Before nitrogen enters a wafer dryer's bowl it must be heated and metered. One block on the outside of the bowl does both.

It sits on a flat pad, 30 x 170 mm. Positions are from the pad's middle, positive toward the back. The pad has M4 threads 10.5 either side of its centreline at −57, 0 and 57, and two 5 mm passages into the bowl on the centreline at −70 and −38. An O-ring, 8 x 2, seals round each.

A cartridge heater, 9.5 across and 140 long with a G1/4 thread, enters from the back end, 12 above the pad. Its sheath is held at 200 °C. The gas line's G1/4 elbow screws in from above at 67. Two thermostats with M4 studs 4 long sit on top at −28 and 28.

Supply is clean nitrogen at 2.1 to 2.4 bar; let about 150 L/min through, at about 85 °C. No particles, no rust. 200 a year.

A heater sheath at 200 °C inside the gas passage rules out most plastics, and the gas must stay clean. The block is therefore 316L bar, 30 x 170 x 28 mm, gun-drilled, milled and electropolished.

The heater lies in an 11.5 mm bore, which leaves a 1 mm gap all round. Gas enters near the heater's thread and leaves at the far end, so it must flow along the sheath for at least 105 mm. The bore is 158 mm deep and reaches past the farther jet.

Two 1.8 mm jets meter the flow. At 2.4 bar they pass 0.8 x 5.1 mm² x 0.34 MPa x 0.0397 / √358 = 0.0029 kg/s, about 150 L/min. The gap round the heater has 33 mm², over six times as much, so the jets alone set the flow.

The 28 mm height leaves 10 mm above the bore for the elbow's thread. The thermostats' holes are 5.5 mm deep and stay blind. O-ring seats 1.5 mm deep squeeze the cord by a quarter.

The model, in CadQuery:

```python
"""Gas manifold. Nitrogen runs along the cartridge heater to two jets"""

import math
import cadquery as cq

PAD_W = 30
PAD_L = 170
GAS_SCREWS = [(x, k * 57) for x in (-10.5, 10.5) for k in (-1, 0, 1)]
GAS_JET_Y = (-70, -38)
GAS_INLET_Y = 67
GAS_STAT_Y = (-28, 28)
GAS_ORIFICE = 1.8  # two of them meter 135 to 150 L/min at 2.1 to 2.4 bar
GAS_H = 28
JET_RING = 8
RING_CORD = 2
RING_SEAT = 1.5
GAS_BORE = 11.5
LONG_BORE_Z = 12
GAS_BORE_L = 158
G14, G14_PITCH = 13.16, 1.337  # G1/4 ports


def tan(degrees):
    return math.tan(math.radians(degrees))


def passage(mouth, d, depth):
    """A drilling with its 118 degree point, where it steps down or meets another."""
    return (
        mouth.polyline([(0, 0), (d / 2, 0), (d / 2, -depth), (0, -depth - d / 2 / tan(59))])
        .close()
        .revolve(360, (0, 0, 0), (0, 1, 0))
    )


def port(mouth, thread, pitch, depth):
    """A tapped port; its tap drill goes two pitches deeper."""
    r = round(thread - pitch, 1) / 2
    end = depth + 2 * pitch
    return (
        mouth.polyline([
            (0, 0),
            (thread / 2, 0),
            (thread / 2, -depth),
            (r, -depth),
            (r, -end),
            (0, -end - r / tan(59)),
        ])
        .close()
        .revolve(360, (0, 0, 0), (0, 1, 0))
    )


heater = (0, PAD_L / 2, LONG_BORE_Z)
inlet = (0, GAS_INLET_Y, GAS_H)
jets = [(0, y) for y in GAS_JET_Y]

manifold = (
    cq.Workplane("XY")
    .box(PAD_W, PAD_L, GAS_H, centered=(True, True, False))
    .cut(passage(cq.Workplane("XY", origin=heater), GAS_BORE, GAS_BORE_L))
    .cut(port(cq.Workplane("XY", origin=heater), G14, G14_PITCH, 10))
    .cut(port(cq.Workplane("XZ", origin=inlet), G14, G14_PITCH, 9))
    .cut(cq.Workplane("XY").pushPoints(jets).circle(GAS_ORIFICE / 2).extrude(LONG_BORE_Z))
    .cut(cq.Workplane("XY").pushPoints(jets).circle(JET_RING / 2 + RING_CORD).extrude(RING_SEAT))
    .cut(cq.Workplane("XY").pushPoints(GAS_SCREWS).circle(4.5 / 2).extrude(GAS_H))
    .copyWorkplane(cq.Workplane("XY", origin=(0, 0, GAS_H)))
    .pushPoints([(0, y) for y in GAS_STAT_Y])
    .hole(4, 5.5)
)

result = manifold
```
